Please design the piece that closes the bottom of a tripod's centre column. The column is an aluminium tube, 60 mm outside with a 3 mm wall, cut square. Drawn tube varies a little, so allow for that in the bore.

A collar slides on the outside of the column and holds the legs' struts. It is bored 60.2 mm and is 76 mm across. Your piece is also its lower stop. If someone opens the collar's clamp on a slippery floor, the legs spread and pull the collar down onto it with about 170 N.

Workshop floors are dirty and sometimes wet, and hands will touch this end. It never has to come off. 500 a year.

The piece has to plug a 54 mm bore and catch a collar that wants to slide off, so it is a flanged spigot. Everything on it is round, and it is turned from 6061-T6 and anodised.

The flange is 65 mm across. That puts 2.4 mm under the collar's 60.2 mm bore all round, about 470 mm², so 170 N presses with less than 0.4 MPa. It is 5 mm thick, and its lower edge has a 2 mm radius for hands.

The spigot is 18 mm long and 53.7 mm across, which leaves 0.3 mm on the diameter for adhesive and the tube's tolerance. The collar's pull loads the bond in shear. Over roughly 2,200 mm² that is under 0.1 MPa. Two grooves, 2 mm wide and 0.4 deep, key the adhesive, and a 1 mm taper leads the spigot in.

The inside is bored out to 48 mm to save weight, leaving a 4 mm floor that closes the column.

The model, in CadQuery:

```python
"""Column cap."""

import cadquery as cq

TUBE_GLUE = 0.3
COLUMN_D = 60
COLUMN_WALL = 3
SPIGOT_L = 18


def bonded_end(bore, shoulder, sign):
    """Profile of a spigot that is bonded into a tube, from its shoulder: two glue grooves and a lead-in."""
    r = (bore - TUBE_GLUE) / 2
    steps = [(0, 0), *[p for at in (4, 11) for p in ((0, at), (0.4, at), (0.4, at + 2), (0, at + 2))], (0, SPIGOT_L - 1), (1, SPIGOT_L)]
    return [(r - depth, shoulder + sign * along) for depth, along in steps]


bore, r = COLUMN_D - 2 * COLUMN_WALL, COLUMN_D / 2 + 2.5
cap = (
    cq.Workplane("XZ")
    .polyline([(0, -5), (r, -5), (r, 0), *bonded_end(bore, 0, 1), (bore / 2 - 3, SPIGOT_L), (bore / 2 - 3, -1), (0, -1)])
    .close()
    .revolve(360, (0, 0, 0), (0, 1, 0))
    .faces("<Z")
    .edges()
    .fillet(2)
    .edges(cq.selectors.NearestToPointSelector((0, 0, -1)))
    .fillet(1)
)

result = cap
```
